The arms of a soccer robot don't grip; they push, and they catch the robot when it falls and gets up. This part is the end of the arm. It fits over an aluminium spigot of 29.94 mm diameter that stands 50 mm out of a flat flange of 44 mm, and it must not come off. The spigot is a tube: its 24 mm bore is open at the tip and 48 mm deep, and a screw closes its floor. It pushes with 10 N in use, hits turf or a hard floor from any side in a fall, and shouldn't hurt a person or another robot. The yearly need is 400.

Blows come from any side, so the end is a ball: 58 mm in diameter, centred on the spigot's tip, 50 mm from the flange. Natural rubber is tough and springy. The wall is 14 mm at the ball's middle. Beyond the spigot the hole runs on for 17 mm to a round end, and 12 mm of rubber closes it but for a 2 mm vent, so a blow on the tip first bends a hollow dome and doesn't strike metal at once.

Toward the arm the outside narrows to a 40 mm waist with a 5 mm wall, then widens to match the flange. The 30 mm hole leaves a thin film for adhesive over some 4,700 mm2 of spigot. The vent runs along the axis, right through the tip, and lets the air out as the end is pushed home. Without it the wet film seals the hole, and some 65 cm3 of air, the spigot's bore included, is squeezed into 30. That pushes back with up to some 85 N and blows channels through the glue. The mould's halves part along the axis, so ball and waist come free, and a round-ended pin forms the hole, with a thin one on its tip for the vent.

The part in CadQuery (millimetres):

```python
"""Ball end. Z is the spigot's axis, and the arm points down: the origin lies on the elbow's axis, the flange's face at z = -164, the spigot's tip at z = -214."""

import math
import cadquery as cq

WRIST = -162
BALL_AT = -214
HAND_D = 58
WRIST_D = 44
CORE_D = 30
CORE_FLANGE = 2
VENT_D = 2  # lets the air out as the end is pushed onto the wet spigot

top, r = WRIST - CORE_FLANGE, HAND_D / 2
neck = (r * math.cos(math.radians(36)), BALL_AT + r * math.sin(math.radians(36)))
ball_mid = (r * math.cos(math.radians(-27)), BALL_AT + r * math.sin(math.radians(-27)))

body = (
    cq.Workplane("XZ")
    .moveTo(0, BALL_AT - r)
    .threePointArc(ball_mid, neck)
    .tangentArcPoint((WRIST_D / 2 - 2, top - 22), relative=False)
    .lineTo(WRIST_D / 2 - 1.5, top - 6)
    .lineTo(WRIST_D / 2, top - 3)
    .lineTo(WRIST_D / 2, top)
    .lineTo(CORE_D / 2, top)
    .lineTo(CORE_D / 2, BALL_AT - 2)
    .tangentArcPoint((0, BALL_AT - 2 - CORE_D / 2), relative=False)
    .close()
    .revolve(360, (0, 0, 0), (0, 1, 0))
)

# the vent, from the tip into the hole's round end
vent = cq.Workplane("XY", origin=(0, 0, BALL_AT - r)).cylinder(CORE_D, VENT_D / 2)

result = body.cut(vent)
```
